Please design the rear cover of a 70 mm joint motor. In four of the eight arm joints it also carries one side of a fork. Zero is the end shield's rear face, positive rearward. Angles run clockwise from the motor leads, seen from behind.

- Shield: a 54.97 mm spigot, 1.5 high. M3 threads lie 3 mm in front of zero, on a 62 mm circle at 90, 210 and 330°.
- Driver board: 54 mm round, 3.8 to 5.4. Its two sockets need 22 mm of width and open outward at 180° and radius 24.5. Leads are plugged in with the cover on.
- Encoder hub and wire tube: end at 10.6.
- Motor leads: a 6 mm bundle at 0°, radius 28.
- Fork: bearing 6803 (17 × 26 × 5) from 13.5 to 18.5, its cheek starting at 13.5. Up to 0.7 kN across.

In the other four joints, a cable of up to 4.8 mm leaves along the axis. A bonded plastic sleeve, 12.94 mm outside and 7.5 long, lines the cover's bore. Nothing may stand out past 70 mm diameter. Forty a year.

I turn a cup from 6061 bar, hollow side first: 70 mm outside, 13 deep, bored 55 to fit the shield's spigot. The 7.5 mm wall has room for the three countersunk screws, and the 2 mm floor stays clear of the encoder hub.

The fork's bearing sits on a stub in the middle of the floor, 17.01 mm for a press fit. A 20 mm step, 0.5 high, touches only the inner ring and keeps the cover off the cheek. With 0.7 kN acting 3 mm from the floor, the stub sees 2.1 N m, or about 7 MPa round its 13 mm cable bore. The 2 mm floor works harder: 2.8 N m about its middle makes about 50 MPa round the step. Even doubled for the bay, that is under half of the 240 MPa at which 6061-T6 yields.

A 22 mm bay is milled right through the rim at 180°, so finished leads reach both sockets. On the other side, a 7 mm groove makes room for the motor leads.

Only four joints need the stub, but all eight covers have it. That way one piece serves every arm drive.

CAD program (CadQuery, mm):

```python
"""Small motor cover. z = 0 is the joint's output face and +z points forward, so the brief's zero lies at z = -65.5 and its positive way is -z. The motor leads lie at +x."""

import cadquery as cq

LEAD = 0.5
CLEAR = {2: 2.4, 2.5: 2.9, 3: 3.4, 4: 4.5, 5: 5.5, 6: 6.6, 8: 9}
SUNK_HEAD = 2.24  # ISO 10642, times the thread's diameter

d, gear, web, ring_pcd = 70, 30, 5, 62
stator, stack, room = 52, 13, 55

face = -gear - web
floor = face - 3.5
disc = floor - stack - 1
shield = disc - 8.5
tail = shield - 1.5
back = tail - 3
end = back - 13
lead_r = stator / 2 + 2

TUBE_BORE = 13
PLUG_R = 21
PLUG_HALF = 11
LEAD_WAY = 7

# The cover as it leaves the lathe, with a stub for the support bearing of a fork
bore = TUBE_BORE / 2
cover_blank = (
    cq.Workplane("XZ")
    .polyline([
        (room / 2, back - LEAD),
        (room / 2 + LEAD, back),
        (d / 2 - LEAD, back),
        (d / 2, back - LEAD),
        (d / 2, end + 0.3),
        (d / 2 - 0.3, end),
        (10, end),
        (10, end - 0.5),
        (8.505, end - 0.5),
        (8.505, end - 5.5 + LEAD),
        (8.505 - LEAD, end - 5.5),
        (bore + LEAD, end - 5.5),
        (bore, end - 5.5 + LEAD),
        (bore, end + 2),
        (room / 2, end + 2),
    ])
    .close()
    .revolve(360, (0, 0), (0, 1))
)

plug_way = cq.Workplane("XY", origin=(-PLUG_R - 1, 0, end)).box(
    d - PLUG_R - 1, 2 * PLUG_HALF, back - end, centered=(False, True, False)
).translate((-(d - PLUG_R - 1), 0, 0))

# The groove that makes room for the motor's leads
lead_start = stator / 2 - 12
lead_way = (
    cq.Workplane("XY", origin=(lead_start, 0, end + 2))
    .box(lead_r + LEAD_WAY / 2 - lead_start, LEAD_WAY, back - end - 2, centered=(False, True, False))
    .edges("|Z")
    .fillet(3.4)
)

outside = cq.Workplane(cq.Plane(origin=(0, 0, end), xDir=(1, 0, 0), normal=(0, 0, -1)))

result = (
    cover_blank
    .cut(plug_way)
    .cut(lead_way)
    .copyWorkplane(outside)
    .polarArray(ring_pcd / 2, 30, 360, 3)
    .cskHole(CLEAR[3], SUNK_HEAD * 3, 90)
)
```
